This small brick makes the landing legs of a 74 g toy quadcopter. Four of them, stacked, form one leg.

1. The top one plugs into two sockets under the arm: gripping circle 4.78 mm, 8.0 mm apart, 3.25 mm deep.
2. Each plugs into the one above in the same way, and the lowest stands on the floor.
3. An electronics box hangs 12.6 mm below the arm's underside, with the 0.2 mm pips on its lid. The stack must keep it at least 2 mm off the floor.
4. The arm is 7.8 mm wide, and bricks on neighbouring rows must not touch.
5. A child presses the bricks together and pulls them apart by hand, many times. In a crash the leg should come apart before anything breaks.
6. Needed: 1,600,000 a year.

Four plates must reach 14.6 mm, so each needs at least 3.65 mm. I make them 3.9 mm, which gives a 15.6 mm leg and 3.0 mm under the box. A 3.2 mm stud then has 0.05 mm of air above its tip and still leaves a roof that can be moulded.

ABS, injection moulded, with a body of 15.8 x 7.8 mm. The studs are 4.8 mm. Each is gripped in an equal plate above at four points: three ribs 1 mm wide on the 1.15 mm walls, and a hollow pin of 3.22 mm between the two sockets. The interference is only 0.02 mm, so that fingers can part them. Short ribs can be tuned by deepening their grooves in the steel after the first shots.

The studs are cored to 2.6 mm from below, so that they don't sink. The gate is on top of the second stud.

CAD program (OpenSCAD, mm):

```openscad
// Plate 1x2.

$fn = 96;

DRAFT = 0.6;
GRIP = 0.02;  // finished interference on ribs, for fits that part by hand; a rib is a groove in the steel, cut shallow and deepened to this after trial shots
PITCH = 8;
WIDTH = 7.8;
PLATE = 3.9;
STUD_D = 4.8;
STUD_H = 3.2;
STUD_LEAD = 0.3;  // lead-in
STUD_CORE_D = 2.6;  // studs are cored from below
STUD_CAP = 1.2;
GATE_D = 1;
GATE_DISH_D = 2;
GATE_DISH = 0.3;
SOCKET = STUD_D - GRIP;
POCKET = 2.95;
BRICK_WALL = 1.15;
BRICK_RIB = 1;
POCKET_W = WIDTH - 2 * BRICK_WALL;
PIN_D = PITCH - SOCKET;  // hollow pins between the sockets
PIN_BORE = 1.4;
eps = 0.01;

function row(count) = [for (k = [0 : count - 1]) (k - (count - 1) / 2) * PITCH];

module stud(diameter = STUD_D) {
    r = diameter / 2;
    rotate_extrude()
        polygon([[0, -eps], [r, -eps], [r, STUD_H - STUD_LEAD], [r - STUD_LEAD, STUD_H], [0, STUD_H]]);
}

// From the pocket's roof: room for the tip of the stud below, and the core of the stud above.
module stud_core() {
    tip = STUD_H - POCKET + 0.05;
    r = SOCKET / 2 - 0.01;
    rotate_extrude()
        polygon([[0, -eps], [r, -eps], [r, 0], [r - tip, tip], [0, tip]]);
    cylinder(r1 = STUD_CORE_D / 2, r2 = STUD_CORE_D / 2 - 0.1, h = PLATE + STUD_H - STUD_CAP - POCKET);
}

// The dish round a pin gate, below a stud's top.
module gate_dish() {
    translate([0, 0, -GATE_DISH])
        linear_extrude(GATE_DISH + eps)
            difference() {
                circle(d = GATE_DISH_D);
                circle(d = GATE_D);
            }
}

// What grips the studs in a pocket: hollow pins between them, and ribs on the walls. A rib is given by its stud's x and its turn toward the wall.
module clutch(ribs, pins) {
    difference() {
        for (rib = ribs)
            translate([rib[0], 0])
                rotate(rib[1])
                    translate([0, -BRICK_RIB / 2])
                        square([SOCKET, BRICK_RIB]);
        for (rib = ribs)
            translate([rib[0], 0])
                circle(d = SOCKET);
    }
    for (x = pins)
        translate([x, 0])
            difference() {
                circle(d = PIN_D);
                circle(d = PIN_BORE);
            }
}

module row_clutch(count) {
    xs = row(count);
    ribs = concat(
        [for (x = xs, turn = [90, -90]) [x, turn]],
        [[xs[0], 180], [xs[count - 1], 0]]
    );
    clutch(ribs, row(count - 1));
}

count = 2;
studs = row(count);
length = (count - 1) * PITCH + WIDTH;
inset = PLATE * tan(DRAFT);

difference() {
    union() {
        linear_extrude(PLATE, scale = [1 - 2 * inset / length, 1 - 2 * inset / WIDTH])
            square([length, WIDTH], center = true);
        for (x = studs)
            translate([x, 0, PLATE])
                stud();
    }
    translate([0, 0, -eps])
        linear_extrude(POCKET + eps)
            difference() {
                square([(count - 1) * PITCH + POCKET_W, POCKET_W], center = true);
                row_clutch(count);
            }
    for (x = studs)
        translate([x, 0, POCKET])
            stud_core();
    translate([studs[1], 0, PLATE + STUD_H])
        gate_dish();
}
```
